Sensor heads of up to 1.5 kg hang from this carrier under a drone's tray, isolated from its vibration. About the carrier's centre, four rubber mounts with M3 studs and nuts stand at (±16, ±42) mm above it, the head bolts on from below by M3 screws at (±20, ±20) and is 74 mm in diameter, and two fixed safety bolts with 6 mm shanks and 10 mm heads pass through at (0, ±43.5) without touching. Landings double the head's weight; if the mounts tear, the bolt heads, 4 mm below, must catch everything. Plan for 150 a year, used outdoors.

A flat plate is enough, because every neighbour bolts on square to it. It is laser-cut from 2 mm 6061-T6, 56 x 100 mm with 10 mm corners.

The bending lies between the mounts and the head's screws, 22 mm apart. Twice 1.5 kg puts 15 N on each end, or 0.32 N m. Across the 49 mm left beside the screw holes, that is about 10 MPa.

The safety holes are 8.4 mm. They leave 1.2 mm all round the 6 mm shanks, so the plate can move on its rubber, but a 10 mm head can't pass. The plate ends 2.3 mm beyond these holes. The mounts' nuts fall outside the 74 mm head, where a spanner reaches them. A 30 mm opening is cut in the middle.

The model, in FreeCAD:

```python
"""Payload plate."""

import FreeCAD as App
import Part
from FreeCAD import Vector

PLATE_T = 2
CLEAR = {3: 3.4}


def corners(x, y):
    return [(sx * x, sy * y) for sx, sy in ((-1, -1), (1, -1), (1, 1), (-1, 1))]


PAYLOAD_POSTS, PAYLOAD_W, PAYLOAD_L, DETECTOR_SCREWS = corners(16, 42), 56, 100, corners(20, 20)
SAFETY_SPOTS, SAFETY_HOLE_D = [(0, -43.5), (0, 43.5)], 8.4  # two shoulder bolts pass the plate freely, and catch it if the mounts tear


def pierce(shape, spots, d):
    """Round holes through the plate."""
    holes = [Part.makeCylinder(d / 2, PLATE_T + 2, Vector(x, y, -1)) for x, y in spots]
    return shape.cut(holes)


plate = Part.makeBox(PAYLOAD_W, PAYLOAD_L, PLATE_T, Vector(-PAYLOAD_W / 2, -PAYLOAD_L / 2, 0))
upright = [e for e in plate.Edges if abs(e.BoundBox.ZLength - PLATE_T) < 0.01]
plate = plate.makeFillet(10, upright)
plate = pierce(plate, PAYLOAD_POSTS + DETECTOR_SCREWS, CLEAR[3])
plate = pierce(plate, SAFETY_SPOTS, SAFETY_HOLE_D)
plate = pierce(plate, [(0, 0)], 30)

result = plate
Part.show(result)
```
